- Closes the four screw holes of a tray level that isn't in use, on the leg of a food delivery robot.
- Holes: 8 mm, at the corners of a rectangle 22 mm high and 19.65 mm wide, in a flat face 52 mm wide.
- The wall is 2 mm thick, and a metal bar may lie directly behind it.
- Keeps out crumbs and splashes, and is wiped over daily.
- Technicians take it out by hand when trays are moved, and put it back elsewhere.
- Nothing pulls on it except a cloth.
- 24,000 a year, so pennies count.

With a bar right behind a 2 mm wall, nothing can hook behind the hole. The plug has to hold inside the wall's thickness, by squeeze, and that asks for a soft material. It is one TPE moulding, which also seals and can be reused.

Four hollow pegs are 1.9 mm long, so they stop just short of the bar. Each has a bead of 8.7 mm for its 8 mm hole. The hollow middle lets the bead give way, so a thumb pushes it in and a nail lifts the plate.

The plate is 33 x 30 mm and 1.2 mm thick, with drafted edges. It covers the holes with 1.5 mm to spare above and below and 1.2 mm at the sides. One plug for four holes means a quarter of the handling of single caps. The mould parts at the face that lies on the leg, and the soft beads strip out without slides.

The part in build123d (millimetres):

```python
"""Level plug. Hides the four holes of a level that carries no tray. Its origin lies on the leg's face, amid the holes; x runs up the leg, and z away from the face."""

from math import radians, sin, tan
from build123d import *

LEAN = 5.5
LEVEL_PITCH = 102.5
LEVEL_HOLES, COLUMN_PITCH = 22, LEVEL_PITCH * sin(radians(LEAN))  # between the level's two rows of holes, and half the distance between its two columns
LEVEL_HOLE_D = 8
PLUG_W, PLUG_H, PLUG_T = 30, 33, 1.2


def rounded(corners, plane=Plane.XY):
    """A face through corners (a, b) or (a, b, radius)."""
    with BuildSketch(plane) as outline:
        with BuildLine():
            Polyline([c[:2] for c in corners], close=True)
        make_face()
        for a, b, *radius in corners:
            if any(radius):
                fillet(outline.vertices().sort_by_distance((a, b, 0))[0], radius[0])
    return outline.sketch.face()


def drafted(width, length, radius, start, end, draft, at=Plane.XY):
    """A round-cornered block that has its sizes at height start and narrows by the draft toward height end."""
    more = max(0, -abs(end - start) * tan(radians(draft)))
    root, tip = (end, start) if more else (start, end)
    with BuildPart() as body:
        with BuildSketch(at.offset(root) if tip > root else -at.offset(root)):
            if radius:
                RectangleRounded(width + 2 * more, length + 2 * more, radius + more)
            else:
                Rectangle(width + 2 * more, length + 2 * more)
        extrude(amount=abs(tip - root), taper=abs(draft))
    return body.part


def turned(*profile):
    """A body of revolution about z through (radius, z) or (radius, z, blend)."""
    with BuildPart() as body:
        revolve(rounded(profile, Plane.XZ), Axis.Z)
    return body.part


with BuildPart() as plug:
    add(drafted(PLUG_H, PLUG_W, 3, 0, PLUG_T, 2))
    with GridLocations(LEVEL_HOLES, 2 * COLUMN_PITCH, 2, 2):
        r = LEVEL_HOLE_D / 2  # a soft bead on each peg is squeezed in its hole
        add(turned((r - 1.5, 0), (r, 0), (r + 0.35, -0.5), (r + 0.35, -1.4), (r - 0.2, -1.9), (r - 1.45, -1.9)))

result = plug.part
```
